This flange ends a flexible vacuum bellows and clamps it to an ISO-K 63 port; we need 3,000 a year. Measured from the sealing face, it is 12 mm thick and 95 mm across, takes a centring ring's 70 mm lip in a recess 4.5 mm deep, holds a 3 mm wire ring in its rim centred at 5 mm, and offers claws at any clock position a groove in its back, 80 to 90 mm in diameter and 2 mm deep. A 316L stainless tube, 65 mm outside with a 1 mm wall, enters from the back and ends at 4.5 mm; that joint must hold 10⁻⁸ mbar, trap no gas on the vacuum side, carry 550 N along the axis and 6 N·m of bending, and survive baking at 150 °C.

The standard fixes the outline, so the design work lies in the tube joint. I turn the flange from 304L hollow bar, which welds well to the 316L tube, and cut bore, recess and land in one grip so that they run true. The claw groove and weld relief are rings about the same axis, so they are turned too, with face-grooving tools.

The tube sits in a 65.1 mm socket, 7.5 mm long, with a 0.5 mm lead-in at the back. It is welded from the recess, so the socket's crevice opens to the air. A relief groove 1.5 mm wide and 1 mm deep leaves a 0.55 mm lip round the tube; without it, the heavy ring would draw heat from the weld. At 550 N the lip sees about 550/(π × 65.7 × 0.55) ≈ 5 MPa; 6 N·m of bending adds about 3 MPa.

The recess is 70.2 mm, for play on the ring's lip. The rim groove is half-round, 1.5 mm in radius, with its edges broken 0.2 mm.

CAD program (build123d, mm):

```python
"""Flange. Sealing land on z = 0, back toward +z."""

from build123d import *

FLANGE_D, FLANGE_T = 95, 12
RECESS_D, RECESS_DEPTH = 70.2, 4.5  # takes the ISO 63 centring ring
CLAW_IN, CLAW_OUT, CLAW_DEPTH = 80, 90, 2  # groove for ISO-K claw clamps
RING_R, RING_AT = 1.5, 5  # rim groove for the retaining ring of an ISO-F bolt collar
EDGE, BURR = 0.5, 0.2
RELIEF_W = 1.5  # groove that parts the weld lip from the flange's mass
RELIEF_DEPTH = 1
RELIEF_D = RECESS_D - 2 * EDGE - RELIEF_W  # a chamfer leads from the recess wall into it
NECK_D = 65
PLAY = 0.1  # between tube and socket, on the diameter
SOCKET_D = NECK_D + PLAY


def corners(section, *places):
    """The corners of a section at these (r, z)."""
    return [section.vertices().sort_by_distance(place)[0] for place in places]


rim, recess, socket = FLANGE_D / 2, RECESS_D / 2, SOCKET_D / 2
with BuildPart() as flange:
    with BuildSketch(Plane.XZ) as section:
        Polygon((recess, 0), (rim, 0), (rim, FLANGE_T), (socket, FLANGE_T), (socket, RECESS_DEPTH),
                (recess, RECESS_DEPTH), align=None)
        chamfer(corners(section, (recess, RECESS_DEPTH), (recess, 0), (rim, 0), (rim, FLANGE_T),
                        (socket, FLANGE_T)), EDGE)
        with Locations((CLAW_IN / 2, FLANGE_T)):
            Rectangle((CLAW_OUT - CLAW_IN) / 2, CLAW_DEPTH, align=(Align.MIN, Align.MAX), mode=Mode.SUBTRACT)
        with Locations((RELIEF_D / 2, RECESS_DEPTH)):
            Rectangle(RELIEF_W, RELIEF_DEPTH, align=(Align.CENTER, Align.MIN), mode=Mode.SUBTRACT)
        with Locations((rim, RING_AT)):
            Circle(RING_R, mode=Mode.SUBTRACT)
        chamfer(corners(section, (CLAW_IN / 2, FLANGE_T), (CLAW_OUT / 2, FLANGE_T),
                        (rim, RING_AT - RING_R), (rim, RING_AT + RING_R)), BURR)
    revolve(axis=Axis.Z)

result = flange.part
```
